- Tells a technician how to fit a server heatsink, and which corner goes to the processor's pin 1: rear right, seen from above with the air entering at the front.
- Sits on the closed tops of the fins, a flat metal face 71 mm across the air, with a shallow groove every 1.45 mm.
- Rows of lock notches cross that face. Between the two inner rows, 57 mm along the air is clear, centred.
- The air baffle passes less than 1 mm above the fins.
- Surface up to about 75 °C, in a steady draught, for the life of the server.
- One per heatsink, 20,000 a year.

White polyester film with its own adhesive stands the warmth and takes print. At 0.15 mm thick it uses little of the gap under the baffle.

I make it 66.5 mm across the air and 53.5 mm along it. That keeps it about 2 mm inside the fin block's sides and clear of the lock notches at both ends, so no edge lies over a notch where the draught could start to lift it. The wide format leaves room for instructions that can be read inside a chassis.

The rear right corner is cut off at 4 mm, so the way round can be seen from the outline alone. The corners are rounded to 1 mm, as sharp ones peel first. A steel-rule die cuts the whole outline in one stroke.

The part in FreeCAD (millimetres):

```python
"""Label."""

import FreeCAD as App
import Part
from FreeCAD import Vector

LABEL_W, LABEL_L, LABEL_T, LABEL_R = 66.5, 53.5, 0.15, 1
PIN_1 = 4  # one corner of the label is cut off, to show the way round

x, y = LABEL_W / 2, LABEL_L / 2

outline = Part.makePolygon([
    Vector(-x, -y, 0),
    Vector(x, -y, 0),
    Vector(x, y - PIN_1, 0),
    Vector(x - PIN_1, y, 0),
    Vector(-x, y, 0),
    Vector(-x, -y, 0),
])
label = Part.Face(outline).extrude(Vector(0, 0, LABEL_T))

upright = [e for e in label.Edges if abs(e.tangentAt(e.FirstParameter).z) > 0.9]
label = label.makeFillet(LABEL_R, upright)

result = label
Part.show(result)
```
